Inside the mouth of each plug-in drone arm, something has to close the tube against rain and dust and hold the arm's half of a blind-mating connector. Measured from the arm's hub end, a fixed flat face stands at 53 mm and a 3 mm foam ring, 33.2 x 45.2 mm outside and 26.8 x 38.8 mm inside, must be squeezed against it to 2 mm; the connector's 36 x 14 mm flange, standing on end, seats at 62 mm from the hub side, its 22 x 14 mm body passes through to 70 mm, and its 2.2 mm tapping screws sit 14.5 mm above and below centre. The arm's bore is 34.8 x 46.8 mm with a 2.5 mm hole in its top wall at 66 mm, the part takes the connector's pull each time the arm is unplugged, and 800 are needed a year.

Two faces matter: the foam's at 55 mm, which leaves the 2 mm gap, and the connector's at 62 mm. One printed PA12 cup gives both, so their distance doesn't depend on assembly. Its front lip turns inward behind the foam, an undercut that powder printing makes without tooling.

The outside is 34.4 x 46.4 mm, which leaves 0.2 mm all round for adhesive, and the far edge is chamfered to start it in the tube. Half that gap is too tight for a print: powder-printed PA12 holds about ±0.3 mm, so a cup drawn 46.6 mm high can come out at 46.9 mm for a bore of 46.8 mm. From 46.4 mm the largest print is 46.7 mm and still enters, and a gap-filling adhesive takes up to 0.35 mm a side round the smallest. The side wall is 0.9 mm thick and the lip 1 mm. The lip's opening matches the foam's inside, so the connector's flange passes through it. The end wall is 1.2 mm, with a 22.4 x 14.4 mm window and two screw bosses behind it.

A block under the arm's top wall takes a 2.2 mm screw through the hole at 66 mm. The screw fixes the position while the adhesive sets, and backs the bond when the connector is pulled apart. As the cup is loose in the bore, a jig through the arm's mouth holds it central by its window until the adhesive has set, and the screw is driven only until its head touches; tightened further, it draws the block against the top wall and sets the connector up to 0.35 mm high.

The part in CadQuery (millimetres):

```python
"""Bulkhead. Closes the arm behind the hub's fixed face, and carries the arm's half of the connector and the foam ring."""

import cadquery as cq

ST22_PILOT = 1.75
GASKET_GAP = 2
ARM_W, ARM_H, ARM_R = 36, 48, 5
ARM_WALL = 0.6  # an arm first bends at about 95 Hz, and the rotors reach 59 Hz
BOND = 0.2  # adhesive gap a side; a print 0.3 mm oversize still enters the arm
SLEEVE = ARM_WALL + BOND
NOSE_END = 53
MATE = (22, 14)
MATE_HOLES = [(14.5, 0), (-14.5, 0)]
MATE_L = 9
BULKHEAD_X, BULKHEAD_T, SEAL_LAND = NOSE_END + MATE_L, 1.2, 4.6
BULKHEAD_SCREW = (BULKHEAD_X + 4, 0)


def arm_section(inset, x0, x1):
    return (
        cq.Workplane("YZ", origin=(x0, 0, 0))
        .rect(ARM_W - 2 * inset, ARM_H - 2 * inset)
        .extrude(x1 - x0)
        .edges("|X")
        .fillet(ARM_R - inset)
    )


# the arm connector stands on end
MATING = cq.Plane(origin=(BULKHEAD_X, 0, 0), xDir=(0, 0, -1), normal=(1, 0, 0))

face = NOSE_END + GASKET_GAP
bulkhead = (
    arm_section(SLEEVE, face, BULKHEAD_X + BULKHEAD_T)
    .faces(">X")
    .edges()
    .chamfer(0.5)
    .cut(arm_section(SLEEVE + 0.9, face + 1, BULKHEAD_X))
    .cut(arm_section(SEAL_LAND, face, BULKHEAD_X))
)

screw_x, screw_y = BULKHEAD_SCREW
screw_pad = (
    cq.Workplane("XY", origin=(screw_x - 0.5, screw_y, ARM_H / 2 - 8))
    .rect(7, 5)
    .extrude(8 - SLEEVE)
)
screw_pilot = (
    cq.Workplane("XY", origin=(screw_x, screw_y, ARM_H / 2 - 7.1))
    .circle(ST22_PILOT / 2)
    .extrude(7.1)
)
bulkhead = bulkhead.union(screw_pad).cut(screw_pilot)

# Window and screw bosses behind the face
bosses = cq.Workplane(MATING).pushPoints(MATE_HOLES).circle(4.6 / 2).extrude(6.5)
pilots = cq.Workplane(MATING).pushPoints(MATE_HOLES).circle(ST22_PILOT / 2).extrude(5.6)
window = (
    cq.Workplane(MATING)
    .rect(MATE[0] + 0.4, MATE[1] + 0.4)
    .extrude(3)
    .edges("|X")
    .fillet(1)
)
bulkhead = bulkhead.union(bosses).cut(pilots).cut(window)

result = bulkhead
```
